Design the side frame that carries one end of a water cannon's tilt axis, with its drive. Coordinates: (rearward, toward the crown) from that axis, on the frame's inner face.

- Deck at −174; three M5 nuts 22 mm outboard, at −55, 0 and 55.
- Bearing housing: 39 mm spigot, three M4 on 52 mm, from 90°; it must float 0.5 mm each way. Load 1,000 N.
- Worm bracket: M5 at (24, −89.5) and (65.5, −65.5), adjustable 1 mm each way toward the axis; 730 N.
- Its motor, 37 × 70 mm, breaks through the frame at (−37, −101), 30° off level.
- A 6 mm stop pin on 48 mm radius moves from 74° to 198°; 560 N.
- Tie rods, M5: (62, 70), (53, −93), (−70, −76).
- M3: switches (−57, 70.5), (−32.5, 84.5); liner (−63, −52), (−62, 48), (33, 78); sensor (15, 89).
- Three 4.8 mm cable-tie holes.
- Cover inside: ±94 at the axis, crown 108, corner radius 75.
- 800 a year.

Nearly every interface is a hole in one plane, so I laser-cut the frame from 3 mm 5052 aluminium, which also takes the single bend. The 30 mm foot is folded outboard on a 3.5 mm radius and stands on the deck.

The bearing opening is 40 mm for a 39 mm spigot, and its screw holes are 5 mm for M4. The housing can thus find the true axis before it is tightened. The worm bracket's holes are slots 2 mm longer than they are wide, to set the gear mesh.

The tilt stop is cut in the plate as well: a curved slot 7.4 mm wide whose ends meet the pin at 74° and 198°. The contact pressure is 560 / (6 × 3) = 31 MPa. The slot's width follows from the housing, which may carry the axis, and the pin with it, 0.5 mm off. A 6.6 mm slot would leave the pin only 0.3 mm each side, and the pin would then bind on the slot's side by 0.2 mm. At 7.4 mm it has 0.7 mm each side, so 0.2 mm is left at worst.

The plate is 176 mm wide at most and tapers toward the crown to stay inside the cover. It is soft sideways by itself, which is why the three tie rods sit far apart near its edges. A 44 mm window lies near the foot.

The model, in CadQuery:

```python
"""Upright. z = 0 is its outer face and z points inboard, so the inner face is at z = PLATE."""

import math
import cadquery as cq

PLATE = 3.04
CLEAR = {2: 2.4, 3: 3.4, 4: 4.5, 5: 5.5}  # clearance holes
CLINCH = {3: (4.2, 6.3, 1.5), 4: (5.4, 7.9, 2), 5: (6.4, 8.7, 2)}  # shank, body, height


def sin(angle):
    return math.sin(math.radians(angle))


def cos(angle):
    return math.cos(math.radians(angle))


def circle_of(diameter, count, start=0):
    return [(diameter / 2 * cos(start + 360 * k / count), diameter / 2 * sin(start + 360 * k / count)) for k in range(count)]


TILT_Z = 351
TILT_RANGE = (-18, 106)  # from stop to stop, 2 degrees short of the cover
MODULE = 1.5
TILT_TEETH = 80
WORM_D = 18
MOUNT = 14  # from the worm's axis to the plate
BRACKET_END = 45
BRACKET_SCREWS = [(24, 20.5), (-24, 20.5)]
MOTOR_D = 37
MOTOR_L = 70
MOTOR_FACE = BRACKET_END + PLATE
PAN_WORM_Z = 160
TILT_WORM_TURN = 210
STOP_PIN, STOP_R, STOP_TURN, STOP_SLOT = (6, 24), 48, 60, 7.4  # a dowel in the tilt wheel runs in a slot of the upright, wide enough for the housing's float
SWITCH_GAP = 1.5
SHELF_SCREWS = [(14, -28), (-14, -28)]
CHASSIS_Z = PAN_WORM_Z + MOUNT
DECK_Z = CHASSIS_Z + PLATE
UPRIGHT_HALF, FOOT_HALF, FOOT_L, BEND_R = 88, 78, 30, 3.5
UPRIGHT_TOP = [(UPRIGHT_HALF, -50), (72, 0), (72, 76), (46, 95), (-22, 95), (-28, 99), (-71, 74), (-UPRIGHT_HALF, -20)]
TIE_RODS = [(62, 70), (53, -93), (-70, -76)]
FOOT_X, FOOT_SCREWS = 19, (-55, 0, 55)
TIE_HOLE = 4.8
BUNDLE_TIES = [(-68, 30), (-76, -45)]
LOOP_TIE = (80, -79)
HOUSING_D = 40
HOUSING_SCREWS = circle_of(52, 3, 90)
HOUSING_FLOAT = 1  # it finds the swivel's axis before its screws are tightened
LINER_POSTS = [(-63, -52), (-62, 48), (33, 78)]
CLIP_AT = (15, 89)


def pitch_radius(teeth):
    return MODULE * teeth / 2


def centres(teeth):
    return pitch_radius(teeth) + WORM_D / 2


def switch_radius(teeth):
    return pitch_radius(teeth) + SWITCH_GAP


def drive_openings(teeth):
    """What a plate needs for one drive: slots that set the mesh, the motor's window, holes for the switch bracket's nuts."""
    window = (
        cq.Workplane("XY")
        .center(MOTOR_FACE + MOTOR_L / 2 - 1, centres(teeth) + 2)
        .rect(MOTOR_L + 8, MOTOR_D + 10)
        .extrude(PLATE)
        .edges("|Z")
        .fillet(3)
    )
    return (
        cq.Workplane("XY")
        .pushPoints([(x, centres(teeth) + y) for x, y in BRACKET_SCREWS])
        .slot2D(CLEAR[5] + 2, CLEAR[5], 90)
        .pushPoints([(x, y - switch_radius(teeth)) for x, y in SHELF_SCREWS])
        .circle(CLINCH[3][0] / 2)
        .extrude(PLATE)
        .union(window)
    )


UPRIGHT_FOOT = DECK_Z - TILT_Z
UPRIGHT_WINDOW = (40, -130, 44)


def stop_slot():
    """The stop pin meets its ends at the ends of the tilt."""
    play = math.degrees((STOP_SLOT - STOP_PIN[0]) / 2 / STOP_R)
    start = TILT_WORM_TURN - 90 + STOP_TURN - TILT_RANGE[1] + play
    end = start + TILT_RANGE[1] - TILT_RANGE[0] - 2 * play
    middle = (start + end) / 2
    half = STOP_SLOT / 2
    inner, outer = STOP_R - half, STOP_R + half
    return (
        cq.Workplane("XY")
        .moveTo(outer * cos(start), outer * sin(start))
        .threePointArc((outer * cos(middle), outer * sin(middle)), (outer * cos(end), outer * sin(end)))
        .threePointArc(
            (STOP_R * cos(end) - half * sin(end), STOP_R * sin(end) + half * cos(end)),
            (inner * cos(end), inner * sin(end)),
        )
        .threePointArc((inner * cos(middle), inner * sin(middle)), (inner * cos(start), inner * sin(start)))
        .threePointArc(
            (STOP_R * cos(start) + half * sin(start), STOP_R * sin(start) - half * cos(start)),
            (outer * cos(start), outer * sin(start)),
        )
        .close()
        .extrude(PLATE)
    )


def upright_plate(bottom):
    return (
        cq.Workplane("XY")
        .polyline([(-UPRIGHT_HALF, bottom + 20), (-FOOT_HALF, bottom), (FOOT_HALF, bottom), (UPRIGHT_HALF, bottom + 20), *UPRIGHT_TOP])
        .close()
        .extrude(PLATE)
        .edges("|Z")
        .edges("not <Y")
        .fillet(6)
        .pushPoints([(0, 0)])
        .circle(HOUSING_D / 2)
        .pushPoints(HOUSING_SCREWS)
        .circle((4 + HOUSING_FLOAT) / 2)
        .pushPoints([*BUNDLE_TIES, LOOP_TIE])
        .circle(TIE_HOLE / 2)
        .pushPoints(LINER_POSTS)
        .circle(CLEAR[3] / 2)
        .pushPoints(TIE_RODS)
        .circle(CLEAR[5] / 2)
        .pushPoints([CLIP_AT])
        .circle(CLINCH[3][0] / 2)
        .pushPoints([UPRIGHT_WINDOW[:2]])
        .circle(UPRIGHT_WINDOW[2] / 2)
        .cutBlind(PLATE)
        .cut(stop_slot())
        .cut(drive_openings(TILT_TEETH).rotate((0, 0, 0), (0, 0, 1), TILT_WORM_TURN))
    )


knee = UPRIGHT_FOOT + PLATE + BEND_R
foot = (
    cq.Workplane("YZ")
    .moveTo(UPRIGHT_FOOT, -BEND_R)
    .lineTo(UPRIGHT_FOOT, -FOOT_L)
    .lineTo(UPRIGHT_FOOT + PLATE, -FOOT_L)
    .lineTo(UPRIGHT_FOOT + PLATE, -BEND_R)
    .threePointArc((knee - BEND_R * cos(45), -BEND_R + BEND_R * sin(45)), (knee, 0))
    .lineTo(knee, PLATE)
    .threePointArc(
        (knee - (BEND_R + PLATE) * cos(45), -BEND_R + (BEND_R + PLATE) * sin(45)),
        (UPRIGHT_FOOT, -BEND_R),
    )
    .close()
    .extrude(FOOT_HALF, both=True)
)
foot_holes = (
    cq.Workplane("XZ", origin=(0, UPRIGHT_FOOT, 0))
    .pushPoints([(x, -FOOT_X) for x in FOOT_SCREWS])
    .circle(CLEAR[5] / 2)
    .extrude(-PLATE)
)

result = upright_plate(knee).union(foot).cut(foot_holes)
```
